In a surgical rib spreader, a toothed bar is pressed into a slot in the fixed arm. Two of these fasteners cross the joint and keep the bar from sliding through if the press fit should slip.

Depths from the arm's front face:
- 0 to 3.5 mm: front wall, 4.3 mm hole, with a 90 degree countersink 7.6 mm wide at the face
- 3.5 to 9.5 mm: slot with the bar, 4.3 mm hole
- 9.5 to 13 mm: back wall, tapped M4 x 0.7 right through

Requirements:
- 2,000 a year.
- Carries half of 470 N, crosswise.
- A crank handle sweeps 2 mm above the front face.
- Nothing may stick out at the back, which faces the patient.
- Steam at 134 °C; no sharp rim under a glove.

Half of 470 N is 235 N. On an M4 thread's core of about 7.8 mm² that is 30 MPa in shear, and the screw bends only across the 6 mm between the walls. The press fit takes the load first, so free-cutting 303 stainless turned from bar will do.

The screw is 12.7 mm long from the front face, held to ±0.1 mm, and ends 0.3 mm inside the back wall. A length of 13 mm, the arm's full thickness, leaves no margin: a screw turned 0.1 mm too long then sticks out by as much on the patient's side. The 0.3 mm covers 0.1 mm of error in the screw's length, 0.1 mm in the arm's thickness, and 0.1 mm in the widths of head and countersink, which sink the screw by 0.05 mm each. The last 6 mm are threaded, more than the 3.5 mm wall needs, and a 0.5 mm chamfer starts the thread.

The head is 7 mm across with a 0.3 mm rim, which sits just below the face in the 7.6 mm countersink. Its dome rises 0.8 mm and leaves 1.2 mm under the handle. A sawn slot, 1 mm wide and 1.6 mm deep from the dome's top, takes a plain screwdriver.

The model, in FreeCAD:

```python
"""Screw. Raised countersunk head with a slot; Z = 0 is the arm's front face, and depths run toward -Z."""

import math

import FreeCAD as App
import Part
from FreeCAD import Vector

BASE_T = 13
SCREW_D = 4
SCREW_L = BASE_T - 0.3  # below the front face; the tip stays inside the back wall at the worst tolerances
SCREW_TIP = 0.5
SCREW_HEAD, SCREW_DOME, SCREW_RIM, DRIVE_W, DRIVE_DEPTH = 7, 0.8, 0.3, 1, 1.6  # head's width, dome and rim; slot's width and depth
SINK_D = SCREW_HEAD + 2 * SCREW_RIM

head, shank = SCREW_HEAD / 2, SCREW_D / 2
dome_r = (head**2 + SCREW_DOME**2) / (2 * SCREW_DOME)

top = Vector(0, 0, SCREW_DOME)
dome_mid = Vector(head / 2, 0, SCREW_DOME - dome_r + math.sqrt(dome_r**2 - (head / 2) ** 2))
dome = Part.Arc(top, dome_mid, Vector(head, 0, 0)).toShape()
sides = Part.makePolygon([
    Vector(head, 0, 0),
    Vector(head, 0, -SCREW_RIM),
    Vector(shank, 0, shank - SINK_D / 2),
    Vector(shank, 0, SCREW_TIP - SCREW_L),
    Vector(shank - SCREW_TIP, 0, -SCREW_L),
    Vector(0, 0, -SCREW_L),
    top,
])
profile = Part.Face(Part.Wire([dome] + sides.Edges))
screw = profile.revolve(Vector(0, 0, 0), Vector(0, 0, 1), 360)

slot = Part.makeBox(
    SINK_D, DRIVE_W, 2 * DRIVE_DEPTH,
    Vector(-SINK_D / 2, -DRIVE_W / 2, SCREW_DOME - DRIVE_DEPTH),
)

result = screw.cut(slot)
Part.show(result)
```
